- Task: drive the wheel of a robot's wrist-bend axis from a servo motor that stands behind a partition. Distances are from the shaft's shoulder.
- Motor shaft: 19 mm across, only 29 mm long, with a 6 x 6 x 22 key and an M8 thread in its end.
- Wheel: 82 teeth, module 2, 20°, from 56 to 70 mm; centre distance 122 mm.
- Partition: from 6 to 18 mm, with an 88 mm opening through which the pinion enters with its motor.
- 11.7 N m peak, 4,500 rpm at most, reversing.
- Grease all round.
- Quantity: 800 a year.

The wheel begins 27 mm beyond the end of the shaft, so the teeth must hang on a long hub. Forty teeth fit the centre distance. Their tips are 84 mm across and pass the 88 mm opening.

The hub is 34 mm across and 56 mm long, followed by 14 mm of teeth to match the wheel. Peak tooth force is small, 11.7/0.040 = 293 N, and bends the hub by only about 3 MPa where the shaft ends. The hub's size follows from the keyway instead, over which 4.9 mm of steel remains.

The 19 mm bore and its keyway run through all 70 mm, so a broach can pass and a long M8 screw can reach the shaft from the toothed end. Its washer presses the pinion onto the motor's shoulder.

Turned, broached and hobbed from 16MnCr5, it is case-hardened, and then the bore is ground.

At 4,500 rpm the flanks run at π x 0.080 x 75 = 18.8 m/s, where a servo gear wants quality 6, and teeth that are hardened as cut come out two or three grades coarser: noisy and uneven. So the hob leaves about 0.05 mm on each flank. Once the bore is ground, the pinion goes out to a gear maker, who has the machine that the shop lacks and hones the flanks to quality 6 and the size drawn. The wheel's teeth run just as fast, so its designer is asked to have them honed likewise, with the same 0.05 mm left on each flank.

The model, in CadQuery:

```python
"""Bend pinion."""

import math
import cadquery as cq

LEAD = 0.5  # lead-in chamfer
KEY_PLAY = 0.01


def polar(radius, angle):
    return radius * math.cos(math.radians(angle)), radius * math.sin(math.radians(angle))


# The teeth are drawn as honed after hardening; the hob leaves 0.05 more on each flank
MODULE, PRESSURE_ANGLE, BACKLASH = 2, 20, 0.04  # each tooth is thinned by the last


def involute(base, radius):
    angle = math.acos(min(base / radius, 1))
    return math.tan(angle) - angle


def spur_gear(teeth, z0, z1):
    """Involute teeth, the first on +x."""
    pitch = MODULE * teeth / 2
    base, root, tip = pitch * math.cos(math.radians(PRESSURE_ANGLE)), pitch - 1.25 * MODULE, pitch + MODULE
    half, foot = (math.pi * MODULE / 2 - BACKLASH) / (2 * pitch) + involute(base, pitch), max(base, root)
    flank = [(r, math.degrees(half - involute(base, r))) for r in (foot + (tip - foot) * (k / 4) ** 1.4 for k in range(5))]
    wide, land = flank[0][1], flank[-1][1]
    outline = cq.Workplane("XY", origin=(0, 0, z0)).moveTo(*polar(foot, -wide))
    for k in range(teeth):
        here, on = 360 * k / teeth, 360 * (k + 1) / teeth
        outline = (
            outline
            .spline([polar(r, here - a) for r, a in flank[1:]], includeCurrent=True)
            .threePointArc(polar(tip, here), polar(tip, here + land))
            .spline([polar(r, here + a) for r, a in flank[-2::-1]], includeCurrent=True)
        )
        if foot > root:
            outline = outline.lineTo(*polar(root, here + wide))
        outline = outline.threePointArc(polar(root, (here + on) / 2), polar(root, on - wide))
        if foot > root:
            outline = outline.lineTo(*polar(foot, on - wide))
    return outline.close().extrude(z1 - z0)


# DIN 6885 parallel key on the motor's shaft, toward +x
SHAFT, KEY_WIDTH, KEY_HEIGHT, KEY_DEPTH = 19, 6, 6, 3.5
KEYWAY_FLOOR = round(SHAFT / 2 - KEY_DEPTH + KEY_HEIGHT + 0.1, 1)  # from the axis
SHAFT_SHOULDER = 6

PARTITION = (-20, -8)
GEAR_PLATE_THICK = 12
BEND_PINION_TEETH = 40
WRIST_GEAR_WIDTH = 14
BEND_GEARS = 30
GEAR_PLATE_Z = PARTITION[0] - GEAR_PLATE_THICK
HUB = 34
LENGTH = BEND_GEARS + WRIST_GEAR_WIDTH - GEAR_PLATE_Z - SHAFT_SHOULDER

hub = cq.Workplane("XY").circle(HUB / 2).extrude(LENGTH - WRIST_GEAR_WIDTH).faces("<Z").edges().chamfer(LEAD)
keyway = cq.Workplane("XY").box(KEYWAY_FLOOR, KEY_WIDTH + KEY_PLAY, LENGTH, centered=(False, True, False))

result = (
    hub.union(spur_gear(BEND_PINION_TEETH, LENGTH - WRIST_GEAR_WIDTH, LENGTH))
    .faces("<Z").workplane(origin=(0, 0, 0)).hole(SHAFT)
    .edges("%CIRCLE").edges(cq.selectors.RadiusNthSelector(0)).chamfer(LEAD)
    .cut(keyway)
)
```
